- Joins a welding torch's curved neck to its holder. It carries 350 A and shielding gas, and comes out when the neck is changed.
- Datum: the holder's end face; depths run into the holder.
- Holder: 20 mm bore, 29 mm deep, slit and clamped by an M5 screw; then a 17 mm bore to 38 mm.
- A 4 mm pin, 15 mm off the axis, stands 5 mm out of the end face and sets the neck's direction.
- Neck: copper tube, 16 mm outside and 10 mm inside.
- A rubber hood, 39 mm inside, surrounds the joint for 7 mm beyond the face.
- Load: 50 N at the nozzle, 250 mm away, so 12.5 N m.
- Gas must not leak through the clamp's slit. Outside surfaces are live. The hood covers their sides, and a push-in cap shuts its hole over the clamp screw, which is live too; a silicone boot on the neck, 44 mm outside, meets the hood's end and covers the end face and the pin.
- 1,500 a year.

Current and gas want different things from one socket, so I give each its own length. The 20 mm spigot, 28.5 mm long, is gripped by the clamp and carries the current. A 17 mm nose beyond the slit has a groove for a 1.5 mm O-ring, which keeps the gas in.

Brass turns cleanly and brazes well to copper. The tube enters a 16.1 mm bore, 21 mm deep, for silver brazing. The brass round it has 110 mm², so 350 A is 3.2 A/mm². Bent by 12.5 N m, that ring alone sees about 28 MPa.

A 38 mm collar, 7 mm thick, seats on the holder's face and sets the depth. Its reamed 4.05 mm hole slips over the pin, so a new neck points the same way. A 4 mm hole would have no play: a standard m6 pin is up to 0.012 mm over 4 mm, so the collar could jam on it or pull it out of the holder. The wider hole lets the neck turn by about 0.1° each way. It leaves 0.038 mm over the largest pin, and the spigot has 0.02 mm in its bore; half of both, 0.029 mm, is what the pin's and the hole's distances from the axis may differ by. I hold the hole's to ±0.01 mm, and ask the holder's designer for the same at the pin. The collar's outside is coated with epoxy after brazing, since heat would burn it off. The coat is only a finish and can chip: hood, boot and the cap over the clamp screw are what keep hands off live metal, and all three must be in place before the current is switched on. The O-ring goes on last.

CAD program (build123d, mm):

```python
"""Neck plug. The datum, the holder's end face, is at z = 219; z runs out of the holder, so depths run toward -z."""

import math
from collections import namedtuple
from build123d import *

Cut = namedtuple("Cut", "kind way at spots d depth rise", defaults=(0, 0, 4))
CUT = Mode.SUBTRACT
WAYS = {"+X": Vector(1, 0, 0), "-X": Vector(-1, 0, 0), "+Y": Vector(0, 1, 0), "-Y": Vector(0, -1, 0), "+Z": Vector(0, 0, 1), "-Z": Vector(0, 0, -1)}


def oblong(u0, u1, v0, v1, radius=0):
    """Outlines are lists of corners (u, v, radius)."""
    return [(u0, v0, radius), (u1, v0, radius), (u1, v1, radius), (u0, v1, radius)]


def collar(before, d, after, start, end):
    """On a turned piece: a length of diameter d between two others."""
    return [(before, start), (d, start), (d, end), (after, end)]


LEAD_IN = 0.6
PLAY = 0.04  # comes off a pilot
SPIGOT_REACH = 125
HOLDER_END = 219
COLLAR_END = 226
SPIGOT_D, SOCKET_FLOOR, NOSE_D, NOSE_START = 20, HOLDER_END - 30, 17, HOLDER_END - 37  # the neck's plug and its sealed nose
NECK_DOWEL, DOWEL_HOLE = [(-15, 0)], 4.05  # the hole slips over a 4 mm m6 pin
NECK_CORE = (16, 3, 205)
BRAZE_GAP = 0.1
NECK_GLAND = (14.6, NOSE_START + 2, NOSE_START + 4)
NECK_PLUG = ([(NOSE_D - PLAY, NOSE_START, 0.5), *collar(NOSE_D - PLAY, NECK_GLAND[0], NOSE_D - PLAY, *NECK_GLAND[1:]), (NOSE_D - PLAY, SOCKET_FLOOR + 1.5),
              (SPIGOT_D - PLAY / 2, SOCKET_FLOOR + 1.5, 0.6), (SPIGOT_D - PLAY / 2, HOLDER_END), (38, HOLDER_END), (38, COLLAR_END, 1)],
             [(10, NOSE_START), (10, NECK_CORE[2]), (NECK_CORE[0] + BRAZE_GAP, NECK_CORE[2]), (NECK_CORE[0] + BRAZE_GAP, COLLAR_END, 0.4)])
NECK_PLUG_CUTS = {"dowel hole": Cut("ream", "+Z", COLLAR_END, NECK_DOWEL, DOWEL_HOLE, COLLAR_END - HOLDER_END + 1)}


def spot(way, at, u=0, v=0):
    return Vector({"X": (at, u, v), "Y": (u, at, v), "Z": (u, v, at)}[way[1]])


def facing(way, at, u=0, v=0, turn=0):
    """A place whose z points along way and whose x points along u."""
    return Plane(spot(way, at, u, v), x_dir=spot(way, 0, 1, 0), z_dir=WAYS[way]).location * Rot(0, 0, turn)


def corner_points(outline):
    """For each corner of an outline: its point, or the start, middle and end of its arc."""
    for before, (u, v, radius), after in zip([outline[-1], *outline], outline, [*outline[1:], outline[0]]):
        corner = Vector(u, v)
        a, b = (Vector(*before[:2]) - corner).normalized(), (Vector(*after[:2]) - corner).normalized()
        half = math.acos(max(a.dot(b), -1)) / 2
        leg = radius / math.tan(half)
        yield [corner + a * leg, corner + (a + b).normalized() * (radius / math.sin(half) - radius), corner + b * leg] if radius else [corner]


def sketch(way, at, outline):
    """The face inside an outline, looking along way."""
    corners = [[spot(way, at, p.X, p.Y) for p in corner] for corner in corner_points(outline)]
    edges = []
    for corner, following in zip(corners, [*corners[1:], corners[0]]):
        edges += [Edge.make_three_point_arc(*corner)] if len(corner) == 3 else []
        edges.append(Edge.make_line(corner[-1], following[0]))
    face = Face(Wire(edges))
    return face if face.normal_at().dot(WAYS[way]) > 0 else -face


def disc(way, at, d, u=0, v=0):
    return Face(Wire.make_circle(d / 2, Plane(facing(way, at, u, v))))


def turned_sides(profile):
    """The outside and the inside of a turned piece as (radius, z), with their chamfers."""
    outside, inside = profile
    loop = [*outside, *inside[::-1]]
    corners = []
    for before, (d, z, *bevel), after in zip([loop[-1], *loop], loop, [*loop[1:], loop[0]]):
        corner = Vector(d / 2, z)
        ends = [corner + (Vector(n[0] / 2, n[1]) - corner).normalized() * bevel[0] for n in (before, after)] if bevel else [corner]
        corners.append([(p.X, p.Y) for p in ends])
    return sum(corners[:len(outside)], []), sum(corners[len(outside):], [])[::-1]


def half_section(outside, inside=None):
    """The sketch that is revolved about Z."""
    outer, inner = turned_sides((outside, inside or [(0, outside[0][1]), (0, outside[-1][1])]))
    return sketch("-Y", 0, [(r, z, 0) for r, z in outer + inner[::-1]])


def cutters(cut):
    """The solids that a feature takes away."""
    way = WAYS[cut.way]
    rise = cut.rise if cut.kind in ("bore", "sink", "spigot") else 0
    top, down = cut.at + rise * sum(way), way * -(cut.depth + rise)
    if cut.kind == "face":
        (u0, v0), (u1, v1) = cut.spots
        return [Solid.extrude(sketch(cut.way, cut.at, oblong(u0, u1, v0, v1, cut.d / 2)), way * cut.rise)]
    if cut.kind == "spigot":
        return [Solid.extrude(Face(disc(cut.way, top, 2 * SPIGOT_REACH).wire(), [disc(cut.way, top, cut.d).wire()]), down)]
    if cut.kind == "seat":
        seat = Solid.revolve(half_section([(cut.d, -cut.depth), (cut.d, -LEAD_IN), (cut.d + 2 * LEAD_IN, 0)]), 360, Axis.Z)
        return [facing(cut.way, cut.at, *s) * seat for s in cut.spots]
    return [Solid.extrude(disc(cut.way, top, cut.d, *s), down) for s in cut.spots]


def machine(cuts):
    """Cuts a table of features into the part that is being built: faces, then bores, seats and holes."""
    for face in (cut for cut in cuts.values() if cut.kind == "face"):
        add(cutters(face), mode=CUT, clean=False)
    for kinds in (("bore", "spigot"), ("seat", "sink"), ("drill", "ream", "tap")):
        if solids := [solid for cut in cuts.values() if cut.kind in kinds for solid in cutters(cut)]:
            add(solids, mode=CUT, clean=False)


profile = NECK_PLUG
cuts = NECK_PLUG_CUTS

with BuildPart() as piece:
    revolve(half_section(*profile), Axis.Z)
    machine(cuts or {})

result = piece.part
```
